The measuring cylinder of a 60 mL hand dispenser is wanted. A piston moves 118.4 mm in it, and its bore decides the dose. Heights are from the face on which it stands.

- Foot: a 25.2 mm spigot, 8 mm high, enters the bore. Its O-ring, centred 3.5 mm up, is 26.0 mm across before it is squeezed.
- Piston: a PTFE sealing band, 25.45 mm across and pressed outward by an O-ring inside the piston, sweeps from 15 to 133 mm. The piston is put in from the top.
- Top: a stop flange with a 25.8 mm hole lies 174.4 mm up and keeps the cylinder from lifting out.
- Around it: a cover with a bore of 30.4 mm at its narrowest.
- Systematic error of a full dose: 0.6% at most.
- A 100 N push on the piston against a shut outlet.
- Water, ethanol, acids; no metal; steam at 121 °C with the piston out.
- 5,000 a year.

Volume goes with the square of the bore, so 0.6% of dose is 0.3% of diameter, or 0.076 mm on 25.4 mm. Borosilicate tube drawn on a mandrel holds that as supplied. It also resists the steam and all the acids but hydrofluoric, which etches glass and must not be dispensed, and gives the PTFE band a smooth, hard surface.

- A 25.4 mm bore has 507 mm² of area, and 507 mm² × 118.4 mm = 60.0 mL. The band is 0.05 mm larger. That is less than the 0.076 mm by which the bore may vary, and PTFE creeps, so it is the O-ring behind the band that keeps it on the glass and makes it seal.
- The outside is 30 mm, which fits the cover and leaves a 2.3 mm wall. The 100 N push makes 100/507 = 0.2 MPa, and the hoop stress is 0.2 × 12.7/2.3 = 1.1 MPa.
- The length is 173.8 mm. That leaves 0.6 mm under the flange, so the glass is held but never clamped.
- Only the ends are ground, for the lead-ins and the rims. Each lead-in opens the bore to 26.1 mm over 1.5 mm, so the 26.0 mm O-ring and the piston's band enter without being cut. Left as cut, the rims of both ends would be sharp, inside and outside, and would cut hands and chip, so all four have a 0.3 mm bevel. The inner bevels lie outside the lead-ins and open the mouths to 26.7 mm. Cut into the lead-ins instead, they would leave them 25.96 mm wide, less than the O-ring. Between the bevels, a flat 1.35 mm wide is left for the glass to stand on.

CAD program (OpenSCAD, mm):

```openscad
// Barrel.

$fn = 96;

PLAY = 0.3;
SHOULDER_Z = 292;
BARREL_Z = 295;
SLIDER_Z = 339;
BORE = 25.4;
BARREL_D = 30;
VOLUME = 60;
STROKE = round(10 * VOLUME * 1000 / (PI * BORE^2 / 4)) / 10;
COVER_NECK = 7;
LUG_RISE = 5;
FLANGE_Z = SLIDER_Z + LUG_RISE + STROKE;
COVER_H = FLANGE_Z + COVER_NECK - SHOULDER_Z;
BARREL_L = SHOULDER_Z + COVER_H - 2 * PLAY - BARREL_Z;
BEVEL = 0.3;  // on all four rims, outside the lead-ins

BARREL_BORE = [
    [BORE / 2 + 0.35 + BEVEL, 0],
    [BORE / 2 + 0.35, BEVEL],
    [BORE / 2, BEVEL + 1.5],
    [BORE / 2, BARREL_L - BEVEL - 1.5],
    [BORE / 2 + 0.35, BARREL_L - BEVEL],
    [BORE / 2 + 0.35 + BEVEL, BARREL_L]
];

rotate_extrude()
    polygon(concat(BARREL_BORE, [
        [BARREL_D / 2 - BEVEL, BARREL_L],
        [BARREL_D / 2, BARREL_L - BEVEL],
        [BARREL_D / 2, BEVEL],
        [BARREL_D / 2 - BEVEL, 0]
    ]));
```
